This conductor carries the fixed silver tip of an 8 A, 277 V miniature circuit breaker, feeds it from the trip coil and, when the contacts part on a fault of up to 10 kA, leads one foot of the arc to the splitters below. From the centre of the tip's 4 x 4 mm underside, the coil's upright 1.3 mm wire end has its rear side 5.4 mm in front, 1.8 to 4.8 mm below and 2.1 mm to one side; the first splitter's front face is 2.9 mm in front, 8.5 to 22.5 mm below; the strip at the coil's other end stops 20.5 mm below; and a 1.1 mm case rib can give support from 1.4 mm below. The moving contact presses down with about 4 N and takes its current away to the front; room across is 7.6 mm, ambient -25 to 55 °C, volume 200,000 a year.

Three jobs fall to one copper strip, 1.21 x 7.4 mm: feeding the tip, holding it, and guiding the arc.

The front leg stands against the coil's wire end, which is brazed to it. Above, the strip turns to the rear and gives 5.3 mm of flat for the 4 mm tip, right over the case rib that takes the contact force. Current thus reaches the tip from the front and leaves to the front through the moving contact. That loop drives the arc to the rear, away from the tip.

There the strip folds back under itself into a horn, which slopes forward and down at 32° and ends just above the first splitter. The arc's foot can follow it and cross to the front leg, which runs on down beside the stack at 1.27 mm from the first splitter. The leg stops 3 mm short of the strip at the coil's other end, which it would otherwise bridge.

A progressive die stamps and bends it; a multi-slide folds the horn.

The model, in OpenSCAD:

```openscad
// Fixed contact, lying on its side: X to the rear, Y up, Z across.
// The centre of the tip's underside is at TIP_AT, not at the origin.

$fn = 96;

THICK = 1.21;
STRIP_W = 7.4;
TIP_AT = [-23.5, 1.5];
CHUTE_FRONT = -28.3;
ANVIL_Y = TIP_AT.y - THICK / 2;
INSIDE = 1.2;
FIXED_CONTACT = [
    [CHUTE_FRONT, -16],
    [CHUTE_FRONT, ANVIL_Y],
    [-14.9, ANVIL_Y],
    [-25.8, ANVIL_Y - 6.8]
];

function heading(a, b) = atan2(b.y - a.y, b.x - a.x);
function along(h) = [cos(h), sin(h)];
function left(h) = [-sin(h), cos(h)];

// The rounded corner b between a and c, as [point, heading] pairs.
function bend(a, b, c, radius) =
    let (
        h = heading(a, b),
        turn = (heading(b, c) - h + 540) % 360 - 180,
        r = sign(turn) * radius,
        start = b - radius * tan(abs(turn) / 2) * along(h),
        centre = start + r * left(h),
        steps = ceil($fn * abs(turn) / 360)
    )
    [for (i = [0:steps])
        let (hi = h + turn * i / steps)
        [centre - r * left(hi), hi]];

// A bent strip seen on its edge; radius is that of its middle line.
module strip_edge(points, thickness, radius) {
    last = len(points) - 1;
    path = [
        [points[0], heading(points[0], points[1])],
        for (i = [1:last - 1])
            each bend(points[i - 1], points[i], points[i + 1], radius),
        [points[last], heading(points[last - 1], points[last])]
    ];
    polygon([
        for (p = path) p[0] + thickness / 2 * left(p[1]),
        for (i = [len(path) - 1:-1:0])
            path[i][0] - thickness / 2 * left(path[i][1])
    ]);
}

module strip(points, thickness, width, inside) {
    linear_extrude(height = width, center = true)
        strip_edge(points, thickness, inside + thickness / 2);
}

strip(FIXED_CONTACT, THICK, STRIP_W, INSIDE);
```
